A rotor mount on a drone's arm needs a cover against spray and dirt. Design the half on the +y side; a mirrored half meets it at y = 0. 2,000 a year of this hand.

The arm tube, 45 mm across, lies on z = 0 and leaves toward -x, ending at x = 26. The motor's axis is x = 0. Inside is a clamp: x ±25, y ±34, top at z = 25, with a keel 14 mm wide down to z = -35. A 3 mm plate lies on the clamp, up to 36 mm from the middle line; it leaves toward -x with a half width of 15. Three 4 mm motor leads lie on it, up to z = 32.3.

The motor's fixed base, 84 mm across, rises from z = 28. A spinning ring starts at z = 38, and a controller begins at x = -91.

Threads available, all M4: in the clamp's flank at (0, 34, 18), and up into the keel at x = 4 and 18 on y = 0. On the two rear rotors of each drone, the keel screws also clamp a spray lance's bracket against the cover's underside: 3 mm thick, x = -4 to 26, y ±11.

The seam on y = 0 lets the whole half draw sideways from a simple mould, because motor, tube, plate and screw openings all run out to the seam. I use ASA for sunlight, with a 2.2 mm wall.

The shell spans x = -88 to 65 and bulges to about 52 mm at the side, widest at z = 10. Flat facets lean in above and below. Its top at z = 35 stays 3 mm under the spinning ring.

The motor opening is 85.5 mm, so 0.75 mm remains all round. The opening for plate and leads reaches z = 32.4.

One screw sits in a sunk well at the side. The well ends in a 2.5 mm floor that lies on the clamp's flank at y = 34, so tightening does not bend the skin. Underneath, the two keel screws stand on the seam in half holes, and each head holds both halves, on the rear rotors through the lance's bracket.

CAD program (build123d, mm):

```python
"""Pod A."""

import math
from functools import cache
from build123d import *

CLEAR = {3: 3.4, 4: 4.5, 5: 5.5, 6: 6.6, 8: 8.4}  # clearance holes
WALL, DRAFT = 2.5, 1.5  # mouldings
TUBE_D = 45
CLAMP_HALF = 34
KEEL_Z = -35
KEEL_SCREWS = (4, 18)
POD_SCREW_Z = 18
BASE_Z = 28
BASE_D = 84
POD_TOP, POD_BOTTOM, POD_GIRTH = 35, -37.5, 10
POD_PLAN = [(65, 0), (64.6, 24), (34, 51), (-30, 52), (-87, 27), (-88, 0)]


def tan(degrees):
    return math.tan(math.radians(degrees))


def oblong(x0, x1, y0, y1, r=0):
    return [(x0, y0, r), (x1, y0, r), (x1, y1, r), (x0, y1, r)]


def outline(corners, plane=Plane.XY, z=0, inset=0):
    """A face through corners (x, y) or (x, y, radius), moved in by inset, z above the plane."""
    points = [Vector(c[0], c[1], z) for c in corners]
    turn = math.copysign(1, sum(a.cross(b).Z for a, b in zip(points, points[1:] + points[:1])))
    runs = []
    for k, p in enumerate(points):
        a, b = (p - points[k - 1]).normalized(), (points[(k + 1) % len(points)] - p).normalized()
        bend = math.atan2(a.cross(b).Z, a.dot(b))
        p = p + Vector(0, 0, turn).cross(a + b) * (inset / (1 + a.dot(b)))
        r = corners[k][2] if len(corners[k]) > 2 else 0
        r = r and max(r - inset * math.copysign(1, bend * turn), 0.3)
        reach = r * math.tan(abs(bend) / 2)
        runs.append((p - a * reach, p + (b - a).normalized() * (r / math.cos(bend / 2) - r), p + b * reach) if reach > 1e-6 else (p,))
    edges = []
    for run, after in zip(runs, runs[1:] + runs[:1]):
        edges += [Edge.make_three_point_arc(*run)] if len(run) == 3 else []
        edges += [Edge.make_line(run[-1], after[0])] if (run[-1] - after[0]).length > 1e-5 else []
    return plane * Face(Wire(edges))


def drafted(corners, z0, z1, draft=DRAFT, plane=Plane.XY, inset=0):
    """The outline at z0, narrowing toward z1."""
    return Solid.make_loft([outline(corners, plane, z, inset + abs(z - z0) * tan(draft)).outer_wire() for z in (z0, z1)], True)


def block(x0, x1, y0, y1, z0, z1):
    return Solid.make_box(abs(x1 - x0), abs(y1 - y0), abs(z1 - z0), Plane((min(x0, x1), min(y0, y1), min(z0, z1))))


def rod(a, b, d, end_d=None):
    """A cylinder or cone from a to b."""
    a, b = Vector(a), Vector(b)
    plane = Plane(a, z_dir=b - a)
    return Solid.make_cone(d / 2, end_d / 2, (b - a).length, plane) if end_d else Solid.make_cylinder(d / 2, (b - a).length, plane)


def post(x, y, z0, z1, d, draft=0):
    """Upright, d across at z0, narrowing toward z1."""
    return rod((x, y, z0), (x, y, z1), d, draft and d - 2 * abs(z1 - z0) * tan(draft))


def facet(*points):
    a, b, c = map(Vector, points)
    return a, (b - a).cross(c - a).normalized()


def walls(plan, z, rise, lean):
    """Facets through a plan's sides at height z, which lean in by lean over rise. The plan runs clockwise."""
    ways = [Vector(b[1] - a[1], a[0] - b[0]).normalized() for a, b in zip(plan, plan[1:])]
    return [facet((*a, z), (*b, z), Vector(*a, z + rise) + way * lean) for a, b, way in zip(plan, plan[1:], ways)]


def faceted(facets, inside, radius, inset=0):
    """The convex body behind the facets and their mirror images in y, with round edges."""
    core, depth = block(-900, 900, -900, 900, -900, 900), max(radius, inset)
    for point, normal in facets:
        normal = normal * math.copysign(1, (point - Vector(inside)).dot(normal))
        for s in (1, -1) if abs(normal.Y) > 1e-6 else (1,):
            n = Vector(normal.X, s * normal.Y, normal.Z)
            core = core.split(Plane(Vector(point.X, s * point.Y, point.Z) - n * depth, z_dir=n), Keep.BOTTOM)
    return core.solid().offset_3d([], depth - inset, kind=Kind.ARC) if depth > inset else core.solid()


SIDE = Plane((0, 0, 0), (1, 0, 0), (0, -1, 0))  # sketches in (x, z); heights run toward -y


@cache
def pod_body(inset):
    plan = POD_PLAN[::-1]
    facets = walls(plan, POD_GIRTH, POD_TOP - POD_GIRTH, 3.5) + walls(plan[1:-1], POD_GIRTH, POD_BOTTOM - POD_GIRTH, 19) + walls(plan[-2:], POD_GIRTH, POD_BOTTOM - POD_GIRTH, 11)
    facets += [facet((0, 0, z), (1, 0, z), (0, 50, z - math.copysign(0.9, z))) for z in (POD_TOP, POD_BOTTOM)]
    facets += [facet((-36, 0, POD_BOTTOM), (-82, 0, 6), (-34, 30, POD_BOTTOM))]
    return faceted(facets, (0, 0, 0), 4, inset)


def pod_openings():
    """Motor, tube, mount plate and keel screws: all open toward the seam."""
    plate = drafted(oblong(-100, -70, 14, BASE_Z + 4.4), 1, -16.5, 1, SIDE)
    return [post(0, 0, BASE_Z, POD_TOP + 1, BASE_D + 1.5), rod((-100, 0, 0), (-30, 0, 0), TUBE_D + 1), plate] + [post(x, 0, POD_BOTTOM - 1, KEEL_Z + 1, CLEAR[4]) for x in KEEL_SCREWS]


def pod_well():
    return [rod((0, CLAMP_HALF + WALL, POD_SCREW_Z), (0, 60, POD_SCREW_Z), 8.2, 9.2), rod((0, CLAMP_HALF, POD_SCREW_Z), (0, 60, POD_SCREW_Z), CLEAR[4])]


@cache
def make_pod_a():
    with BuildPart() as pod:
        add(pod_body(0))
        add(pod_body(WALL - 0.3), mode=Mode.SUBTRACT)
        split(bisect_by=Plane.XZ, keep=Keep.BOTTOM)
        add(rod((0, CLAMP_HALF, POD_SCREW_Z), (0, 60, POD_SCREW_Z), 12, 13) & pod_body(1))
        add(pod_openings() + pod_well(), mode=Mode.SUBTRACT)
    return pod.part


result = make_pod_a()
```
